- The padding of a drummer's round seat, used for hours at a time. Datum: the top face of the board it lies on.
- Board: flat, 343 mm across. Four tee-nut flanges, 19 mm wide, stand 1.3 mm proud on a 69 mm radius. Four 8 mm air holes open on a 50 mm radius.
- Cover: 1 mm vinyl, pulled tight over top and sides; the finished seat is 345 mm across. Its top and side pieces overlap from 59 to 65 mm above the datum, where the cover is 3 mm thick.
- At least 70 mm of padding under the player, who weighs up to 1,100 N and often sits toward the edge. No hard rim under the thighs.
- Added thickness raises the lowest seat.
- 20,000 a year.

A firm foam block moulded to its final shape needs no trimming and keeps the cover's fit the same from seat to seat. It is 81 mm thick in the middle, enough for the 70 mm asked with some left for the edge.

The top falls 5 mm from the centre to the rim, and the rim is rounded to 11 mm, so the thighs don't cross a corner. Where the rounding begins, about 77 mm of foam is left.

The sides start flush with the board at 343 mm and lean in to 339 mm at the height of the seam. That 2 mm a side makes room for the cover's extra layers, so the seam doesn't bulge past 345 mm. It also helps the pad out of its mould.

The underside is plain. The foam gives way over the thin tee-nut flanges, and glue holds it to the board.

CAD program (FreeCAD, mm):

```python
"""Foam. z = 0 is the board's underside; the datum, the board's top face, is at z = 18."""

import math

import FreeCAD as App
import Part
from FreeCAD import Vector

SEAT_D, SEAT_H, SEAM_H, SEAT_EDGE = 345, 100, 83, 12
SEAT_CROWN, CROWN_FLAT, CROWN_R = 5, 90, 2000
COVER_T = 1
SEAM_LAP = 6
BOARD_T = 18
BOARD_R = SEAT_D / 2 - COVER_T
inset = COVER_T
start = (BOARD_R, BOARD_T)


def fillet(before, corner, after, radius):
    """Start, middle and end of the arc that rounds a corner."""
    a = (before - corner).normalize()
    b = (after - corner).normalize()
    angle = a.getAngle(b) / 2
    length = radius / math.tan(angle)
    middle = corner + (a + b).normalize() * (radius / math.sin(angle) - radius)
    return corner + a * length, middle, corner + b * length


r, top = BOARD_R - COVER_T - inset, SEAT_H - inset
corners = [(0, start[1]), start, (r, SEAM_H - SEAM_LAP), (r, top - SEAT_CROWN), (CROWN_FLAT, top), (0, top)]
points = [Vector(x, 0, z) for x, z in corners]
edge = fillet(points[2], points[3], points[4], SEAT_EDGE - inset)
crown = fillet(points[3], points[4], points[5], CROWN_R)
half = Part.Wire([
    Part.makeLine(points[0], points[1]),
    Part.makeLine(points[1], points[2]),
    Part.makeLine(points[2], edge[0]),
    Part.Arc(*edge).toShape(),
    Part.makeLine(edge[2], crown[0]),
    Part.Arc(*crown).toShape(),
    Part.makeLine(crown[2], points[5]),
    Part.makeLine(points[5], points[0]),
])
body = Part.Face(half).revolve(Vector(0, 0, 0), Vector(0, 0, 1), 360)

result = body
Part.show(result)
```
